The last link of a hand-set gripper finger holds a swivelling pad, its pivot 22 mm below the link's own. Taking the upper pivot as datum, the link's top enters a fork 16.8 mm wide with a floor 8.25 mm above, hollowed to an 11 mm radius; one cheek has 24 radial teeth between radii 4.7 and 7.5. The pad's tongue below is 15.2 wide with a 7.75 mm round end, and has matching vees, 1.4 deep. Both joints are locked by M4 screws at 690 N, with a 9 mm spacer, 4 long, and an 8 x 3 mm square nut, which must lie flush. Both set in 15 degree steps, and the link should also fit turned a quarter round its length. The pad may take 80 N. Oil and coolant are about. The yearly number is 600.

Only 22 mm separates the pivots, so tongue and fork almost touch. The tongue is 15.2 mm square with a rounded end, and has a hole and vees in both directions; that gives the quarter turn. Round the first hole the vees make a full ring; round the second they fade out above the pivot, where the end is rounded.

Below it the link widens to 30.5 x 15.5 mm and forks. The slot is 16.8 wide, 1.5 mm of it free, so the pad's tongue can slide off the 1.4 mm teeth and turn. One cheek has the teeth and the nut's pocket, with two small barbs that hold the nut. The other has a 9.4 mm hole for spacer and screw head.

At the upper joint the teeth push apart with 80 x 22/6.1 x 0.35 = 101 N (0.35 for their slope less friction), far below 690 N. Below the spacer the polyamide bears 14 MPa. With the link turned a quarter, the rounded end alone leaves only the lower half of the spacer's ring to bear, 24.5 mm², at 690/24.5 = 28 MPa. That is too much for polyamide under a lasting load. So the tongue has an 8.9 mm round boss along the second hole, level with the flat sides to 0.02 mm at both ends, which brings the ring back to 48 mm² and 14 MPa. The boss stays just inside the vees. It reaches 8.8 mm from the pivot, and so clears the fork's 11 mm hollow.

Sintered PA12 makes all these undercuts in one piece without a tool, which suits 600 a year. The corners below the tongue are scooped out, and ticks mark the angle.

The part in build123d (millimetres):

```python
"""Short link."""

import math
from functools import cache
from build123d import *

FINGER_W = 30.5
FINGER_T = 15.5
FINGER_EDGE = 1.1
TONGUE_HALF, SHOULDER, PIVOT_HOLE, HEAD_HOLE = 7.6, 8.25, 4.4, 9.4
DISH_R = 11  # hollows a fork's floor for the corners of a tongue that is set a quarter turn round
NUT_POCKET = 8.4
NUT_FLOOR = 10.4
NUT_T = 3
NUT_BARB, NUT_BARB_W, NUT_BARB_RAMP = 0.55, 3, 1.7  # keeps the nut in while its screw is out
INDEX_STEP, INDEX_DEPTH, INDEX_CREST, INDEX_GAP, INDEX_LIFT = 15, 1.4, 0.05, 0.1, 1.5
INDEX_R, CHEEK_INDEX_R, FAN_R = (4.5, 7.9), (4.7, 7.5), (4.5, 11.5)
BOSS_D, BOSS_SINK = 8.9, 0.02  # just inside the vees, and a hair below the tongue's flat sides
TICK_W, ZERO_TICK_L = 0.6, 2.2
FORK_W, FORK_X = 2 * TONGUE_HALF + INDEX_GAP + INDEX_LIFT, (INDEX_GAP - INDEX_LIFT) / 2
SHORT_LINK = 22
SHORT_WAIST = [(-8.25, 2.2), (-13, 1.5), (-19, 0)]
WAIST_ANGLE = 32
PANEL_DEPTH = 0.5
UP = (Align.CENTER, Align.CENTER, Align.MIN)
HALF_TURN = Rot(0, 0, 180)


def sink(hole, places, face=Location(), turn=Location()):
    """Takes the hole out of the open part at each place on a face."""
    with Locations(*[face * Pos(*place) * turn for place in places]):
        add(hole, mode=Mode.SUBTRACT)


@cache
def rosette(inner, outer):
    """A ring of radial vees under z = 0."""
    with BuildPart() as tooth:
        for r in (inner, outer):
            half, top = r * math.tan(math.radians(INDEX_STEP / 2)), 2 * INDEX_GAP
            with BuildSketch(Plane.YZ.offset(r)):
                Polygon((0, -INDEX_DEPTH), (half, -INDEX_CREST), (half, top), (-half, top), (-half, -INDEX_CREST), align=None)
        loft(ruled=True)
    with BuildPart() as ring:
        with PolarLocations(0, 360 // INDEX_STEP):
            add(tooth.part)
    return ring.part


CHEEKS = [Rot(0, 90, 0), Rot(0, -90, 0) * HALF_TURN]  # z outward, x down the finger
FACES = [Rot(90, 0, 0) * Rot(0, 0, -90), Rot(-90, 0, 0) * Rot(0, 0, 90)]


@cache
def nut_barb():
    with BuildPart() as barb:
        with BuildSketch(Plane.XZ):
            Polygon((-NUT_BARB, 0), (0.2, 0), (0.2, NUT_BARB_RAMP), (0, NUT_BARB_RAMP), align=None)
        extrude(amount=NUT_BARB_W / 2, both=True)
    return barb.part


def cut_index():
    """Bores the tongue at the origin, and cuts the face teeth in its sides."""
    Cylinder(PIVOT_HOLE / 2, FINGER_W, rotation=(0, 90, 0), mode=Mode.SUBTRACT)
    for cheek in CHEEKS:
        sink(rosette(*INDEX_R), [(0, 0, TONGUE_HALF)], cheek)


@cache
def dish():
    """What the corners of a quarter-turned tongue sweep above z = 0, seated or lifted."""
    with BuildPart() as part:
        with BuildSketch(Plane.XY.offset(-SHOULDER)):
            with Locations((-INDEX_LIFT / 2, 0)):
                SlotCenterToCenter(INDEX_LIFT, 2 * DISH_R)
            split(bisect_by=Plane.XZ)
        revolve(axis=Axis((0, 0, -SHOULDER), (1, 0, 0)))
        split(bisect_by=Plane.XY.offset(-0.2))
    return part.part


def cut_zero_ticks(place):
    """The marks that a fork's ticks are read against."""
    with Locations(*[place * Pos(side * FINGER_W / 2, 0, -SHOULDER) for side in (-1, 1)]):
        Box(2 * PANEL_DEPTH, TICK_W, 2 * ZERO_TICK_L, mode=Mode.SUBTRACT)


def cut_fork(pivot):
    """Bores a fork: face teeth and the nut's pocket in the +x cheek, room for the screw's head in the other, ticks on both."""
    with Locations(pivot):
        Cylinder(PIVOT_HOLE / 2, FINGER_W, rotation=(0, 90, 0), mode=Mode.SUBTRACT)
    with Locations(pivot * CHEEKS[1]):
        Cylinder(HEAD_HOLE / 2, FINGER_W, align=UP, mode=Mode.SUBTRACT)
    with Locations(pivot * CHEEKS[0] * Pos(0, 0, NUT_FLOOR)):
        Box(NUT_POCKET, NUT_POCKET, FINGER_W, align=UP, mode=Mode.SUBTRACT)
    with Locations(*[pivot * CHEEKS[0] * Rot(0, 0, a) * Pos(NUT_POCKET / 2, 0, NUT_FLOOR + NUT_T + 0.1) for a in (90, 270)]):
        add(nut_barb())
    with Locations(pivot * CHEEKS[0] * Pos(0, 0, TONGUE_HALF)):
        add(rosette(*CHEEK_INDEX_R))
    with Locations(*[pivot * cheek * Rot(0, 0, a) * Pos(FINGER_T / 2 - 0.3, 0, FINGER_W / 2 - 0.2) * Rot(0, 28, 0) for cheek in CHEEKS for a in range(-105, 106, INDEX_STEP)]):
        Box(4.4, TICK_W, 1.6, mode=Mode.SUBTRACT)


@cache
def tongue():
    with BuildPart() as part:
        with BuildSketch(Plane.YZ):
            Circle(TONGUE_HALF)
            Rectangle(2 * TONGUE_HALF, SHOULDER, align=(Align.CENTER, Align.MAX))
        extrude(amount=TONGUE_HALF, both=True)
        # The boss along the second hole carries the spacer where the end is rounded
        Cylinder(BOSS_D / 2, 2 * (TONGUE_HALF - BOSS_SINK), rotation=(90, 0, 0))
        cut_index()
        # The second hole and rosette, for setting a link a quarter turn round
        Cylinder(PIVOT_HOLE / 2 - 0.1, FINGER_W, rotation=(90, 0, 0), mode=Mode.SUBTRACT)
        for face in FACES:
            sink(rosette(*FAN_R), [(0, 0, TONGUE_HALF)], face)
    return part.part


def link(pitch, panel, waist):
    """A tongue at the origin, a fork one pitch below it."""
    with BuildPart() as part:
        with BuildSketch(Plane.YZ):
            with Locations((0, -pitch)):
                Circle(FINGER_T / 2)
                Rectangle(FINGER_T, pitch - SHOULDER, align=(Align.CENTER, Align.MIN))
        extrude(amount=FINGER_W / 2, both=True)
        chamfer([e for face in part.faces().filter_by(Axis.X) for e in face.edges() if e.center().Z < -SHOULDER - 1], FINGER_EDGE)
        for i, j in [(i, j) for i in (-1, 1) for j in (-1, 1)]:
            out = Vector(i * math.cos(math.radians(WAIST_ANGLE)), j * math.sin(math.radians(WAIST_ANGLE)))
            with BuildSketch(Plane((i * FINGER_W / 2, j * (FINGER_T / 2 - FINGER_EDGE), 0), x_dir=out, z_dir=out.cross(Vector(0, 0, 1)))):
                with BuildLine():
                    scoop = Spline(*[(0.1 - depth, z) for z, depth in waist])
                    Polyline(scoop @ 1, (3, waist[-1][0]), (3, waist[0][0]), scoop @ 0)
                make_face()
            extrude(amount=FINGER_T, both=True, mode=Mode.SUBTRACT)
        with BuildSketch(Plane.XZ):
            with Locations((FORK_X, SHOULDER - pitch)):
                Rectangle(FORK_W, FINGER_T + 2, align=(Align.CENTER, Align.MAX))
                with GridLocations(FORK_W, 0, 2, 1):
                    Circle(0.6)
        extrude(amount=FINGER_T, both=True, mode=Mode.SUBTRACT)
        for side in (-1, 1):
            extrude(Plane.XZ.offset(side * FINGER_T / 2) * panel, PANEL_DEPTH, both=True, mode=Mode.SUBTRACT)
        sink(dish(), [(0, 0, SHOULDER - pitch)])
        cut_zero_ticks(Location())
        cut_fork(Pos(0, 0, -pitch))
        add(tongue())
    return part.part


with BuildSketch() as panel:
    with Locations((0, -SHORT_LINK / 2)):
        RectangleRounded(14, 3.6, 1.5)

result = link(SHORT_LINK, panel.sketch, SHORT_WAIST)
```
